This coupling passes drive from a long steel shaft to the input of a strain wave reducer in a robot's forearm. The input ends in a flange of Ø54 with six M4 threads, 4.5 mm deep, on Ø45; from that end face, the datum, the reducer's still case begins 7 mm further on, and the shaft stops 2 mm short. The shaft ends in an involute spline of module 0.8, 20° pressure angle and Ø36.8 over the tips, with 44 teeth, 8 mm long and each cut 0.08 mm thin, and is held axially by its only bearing, in an aluminium tube 413.5 mm behind the spline's middle, so its end shifts with temperature and may sit slightly off centre. A belt drives the shaft through a pulley of 36 teeth at 5 mm pitch, 103.5 mm behind that bearing. Peak torque is about 5 N m at up to 3,000 rpm, and yearly need is 400.

The reducer's input has its own bearings, but the shaft has only one, so the hub must pass torque and also carry the shaft's front end, without binding. A loose, greased spline does that. It lets the shaft slide, and the 0.08 mm by which its teeth are thinned takes up small misalignment.

The load is light: 5 / 0.0176 = 284 N, shared among 44 teeth. The belt adds a side load. It pulls with 5 / 0.0286 = 175 N, or about 260 N with its pretension, and the spline bears 260 × 103.5 / 413.5 = 65 N of that. Even if one tooth took all 350 N on its flank of 1.6 x 7 mm, that would be only 31 N/mm². But the side load makes the teeth rub at every turn, so the spline must never run dry. C45 suits the sliding steel teeth.

- **Centring:** a recess of Ø54, 4 mm deep, fits over the input's flange. It is turned in one chucking with the bore, so the spline runs true. The rim ends 3 mm before the still case.
- **Spline:** it is broached right through 12 mm. The wider recess lets the broach pass out. A 2 mm chamfer guides the shaft in blind.
- **Screws:** six holes on Ø45 leave about 1.6 mm of steel outside the spline. The Ø62 rim closes round them.

The model, in CadQuery:

```python
"""Shaft hub. Its end toward the shaft lies on z = 0, and z points to the reducer; the input's end face, the brief's datum, is at z = 12."""

import math
import cadquery as cq

CLEAR = {3: 3.4, 4: 4.5, 5: 5.5, 6: 6.6, 8: 9, 10: 11, 12: 13.5}
HOLLOW_D, HOLLOW_CIRCLE, HOLLOW_SCREW = 54, 45, 4  # the input shaft, which runs right through, and its tapped end
SHAFT_HUB_D, SHAFT_HUB_GRIP, SHAFT_HUB_PILOT = 62, 12, 4  # outside; thickness under the screw heads; depth of the recess
SPLINE_MODULE = 0.8
SPLINE_TEETH = 44
SPLINE_LEAD = 1


def polar(r, angle):
    return r * math.cos(math.radians(angle)), r * math.sin(math.radians(angle))


def evenly(count, start=0):
    return [start + k * 360 / count for k in range(count)]


def gear_outline(module, teeth, addendum=1, dedendum=1.25):
    """Involute teeth of 20 degrees, the first on the x axis. The root must lie outside the base circle."""
    pitch = module * teeth / 2
    base, root, tip = pitch * math.cos(math.radians(20)), pitch - dedendum * module, pitch + addendum * module

    def half(r):
        roll = math.acos(base / r)
        return math.degrees(math.pi * module / (4 * pitch) + math.tan(math.radians(20)) - math.radians(20) - math.tan(roll) + roll)

    middle = (2 * root + tip) / 3
    outline = cq.Workplane("XY").moveTo(*polar(root, -half(root)))
    for a in evenly(teeth):
        outline = (
            outline
            .threePointArc(polar(middle, a - half(middle)), polar(tip, a - half(tip)))
            .threePointArc(polar(tip, a), polar(tip, a + half(tip)))
            .threePointArc(polar(middle, a + half(middle)), polar(root, a + half(root)))
            .threePointArc(polar(root, a + 180 / teeth), polar(root, a + 360 / teeth - half(root)))
        )
    return outline.close()


SPLINE_R = SPLINE_MODULE * SPLINE_TEETH / 2


def input_pilot(d, floor, top):
    """The recess that centres a piece on a hollow input shaft, from its mouth inward."""
    r = d / 2
    return [(r + 0.5, top), (r, top - 0.5), (r, floor)]


SHAFT_HUB_LENGTH = SHAFT_HUB_GRIP + SHAFT_HUB_PILOT
SHAFT_HUB_INSIDE = [*input_pilot(HOLLOW_D, SHAFT_HUB_GRIP, SHAFT_HUB_LENGTH), (SPLINE_R - SPLINE_MODULE, SHAFT_HUB_GRIP),
                    (SPLINE_R - SPLINE_MODULE, 2 * SPLINE_LEAD), (SPLINE_R - SPLINE_MODULE + 2 * SPLINE_LEAD, 0)]


def hub_spline():
    return gear_outline(SPLINE_MODULE, SPLINE_TEETH, 1.25, 1.25)


hub = (
    cq.Workplane("XZ")
    .polyline([(SHAFT_HUB_D / 2, 0), (SHAFT_HUB_D / 2, SHAFT_HUB_LENGTH), *SHAFT_HUB_INSIDE])
    .close()
    .revolve(360, (0, 0), (0, 1))
)
hub = hub.cut(hub_spline().extrude(SHAFT_HUB_GRIP))
screw_holes = (
    cq.Workplane("XY")
    .polarArray(HOLLOW_CIRCLE / 2, 30, 360, 6)
    .circle(CLEAR[HOLLOW_SCREW] / 2)
    .extrude(SHAFT_HUB_GRIP)
)

result = hub.cut(screw_holes)
```
